This part carries a rubber suction cup and distributes its vacuum; 20,000 are needed a year. Take the plane where the cup's 14.5 mm collar bears as zero. Below it hangs the cup's neck: bore 7.6 mm, outside 12 mm, 4.5 mm long, then a pocket 9.3 mm wide and 1 mm high. A stiff ring of 12 mm bore surrounds the neck from 2 to 4 mm down. The cup must push on by hand and hold 45 N, and nothing hard may reach 7 mm down, where goods can rise. A rimmed filter, 6 mm across and 1 mm high, guards the air inlet from below. Above zero there are 11 mm for five M5 ports: one upward for a 5 mm stud at 1.5 N m, and four sideways, square to each other, for 4 mm studs with 7 mm washers 0.5 mm thick. Air needs a 2.5 mm bore; the limit is 6 g.

Five threads and an accurate retaining bead point to machined metal, and the mass limit to aluminium: 6061-T6, turned from bar, milled to 15 mm square, then drilled and tapped.

An 8 mm stem stretches the neck by 5% and seals it. The 9.6 mm bead leaves 1.2 mm to the ring, too little for the 2.2 mm neck wall to slip through easily. Its back is square, 4.7 mm down, just past the neck's end. A cone leads from it to a 7.5 mm tip at 6.5 mm, which enters the free bore.

The side ports lie 4 mm up, so the washers sit wholly on the flats. The block is 9 mm high, which leaves 2.45 mm of whole top thread between its countersink and the 4.2 mm cross bores, enough for the stud's 1.5 kN. The top thread runs on to 7 mm so that the stud enters freely. The side threads stop at 4.7 mm, clear of it. The filter presses into a 5.9 mm seat, 1.4 mm deep, with a chamfered mouth.

CAD program (FreeCAD, mm):

```python
"""Five-port block. The underside, which the cup's collar bears on, lies at z = 0."""

import math

import FreeCAD as App
import Part
from FreeCAD import Vector

block_w, block_h = 15.0, 9.0
corner_d = 18.5
port_z = 4.0
port_angles = (0, 90, 180, 270)
thread_d = 5.0
bore_d = 4.2  # the tap drill, which is also the air way
mouth_d = 5.1
top_thread = 7.0  # tapped on through the cross bores, so that a 5 mm stud runs in freely
side_thread = 4.7  # stops short of the top port's thread, which keeps three whole turns, good for 5 kN
stem_d, stem_l = 8.0, 4.7  # longer than the neck, so that its step springs in behind the bead
bead_d, bead_land = 9.6, 0.4
tip_d, spigot_l = 7.5, 6.5  # end of the lead-in cone; it enters the unstretched neck
spigot_round = 0.25
filter_seat_d = 5.9  # 0.1 under the skirt, which gives
filter_depth, filter_lead = 1.4, 0.3  # the seat and its chamfer


def round_corner(before, corner, after, radius):
    """Start, middle and end of the arc that rounds a corner of a profile."""
    u = (before - corner).normalize()
    v = (after - corner).normalize()
    half = u.getAngle(v) / 2
    setback = radius / math.tan(half)
    middle = corner + (u + v).normalize() * (radius / math.sin(half) - radius)
    return corner + u * setback, middle, corner + v * setback


def chamfered_hole(mouth, inward, diameter, lead, depth):
    """A hole with a 45 degree chamfer at its mouth; the depth includes the chamfer."""
    cone = Part.makeCone(diameter / 2 + lead, diameter / 2, lead, mouth, inward)
    return cone.fuse(Part.makeCylinder(diameter / 2, depth - lead, mouth + inward * lead, inward))


block = Part.makeBox(block_w, block_w, block_h, Vector(-block_w / 2, -block_w / 2, 0))
block = block.common(Part.makeCylinder(corner_d / 2, block_h))

# spigot with its retaining bead
end_centre = Vector(0, 0, -spigot_l)
tip = Vector(tip_d / 2, 0, -spigot_l)
bead_low = Vector(bead_d / 2, 0, -stem_l - bead_land)
bead_top = Vector(bead_d / 2, 0, -stem_l)
stem_low = Vector(stem_d / 2, 0, -stem_l)
stem_top = Vector(stem_d / 2, 0, 0)
tip_arc = round_corner(end_centre, tip, bead_low, spigot_round)
low_arc = round_corner(tip, bead_low, bead_top, spigot_round)
top_arc = round_corner(bead_low, bead_top, stem_low, spigot_round)
edges = [
    Part.Arc(*tip_arc).toShape(),
    Part.makeLine(tip_arc[2], low_arc[0]),
    Part.Arc(*low_arc).toShape(),
    Part.makeLine(low_arc[2], top_arc[0]),
    Part.Arc(*top_arc).toShape(),
]
edges += Part.makePolygon(
    [top_arc[2], stem_low, stem_top, Vector(0, 0, 0), end_centre, tip_arc[0]]
).Edges
spigot = Part.Face(Part.Wire(edges)).revolve(Vector(0, 0, 0), Vector(0, 0, 1), 360)
block = block.fuse(spigot).removeSplitter()

# top port, M5, and the air way down to the filter's seat
thread_lead = (mouth_d - thread_d) / 2
block = block.cut(Part.makeCylinder(bore_d / 2, block_h + spigot_l, end_centre))
block = block.cut(
    chamfered_hole(Vector(0, 0, block_h), Vector(0, 0, -1), thread_d, thread_lead, top_thread)
)
block = block.cut(
    chamfered_hole(end_centre, Vector(0, 0, 1), filter_seat_d, filter_lead, filter_depth)
)

# four side ports, M5, whose tap drills meet in the middle
port_mouth = Vector(block_w / 2, 0, port_z)
inward = Vector(-1, 0, 0)
side_port = chamfered_hole(port_mouth, inward, thread_d, thread_lead, side_thread)
side_port = side_port.fuse(Part.makeCylinder(bore_d / 2, block_w / 2, port_mouth, inward))
for angle in port_angles:
    block = block.cut(side_port.rotated(Vector(0, 0, 0), Vector(0, 0, 1), angle))

result = block.removeSplitter()
Part.show(result)
```
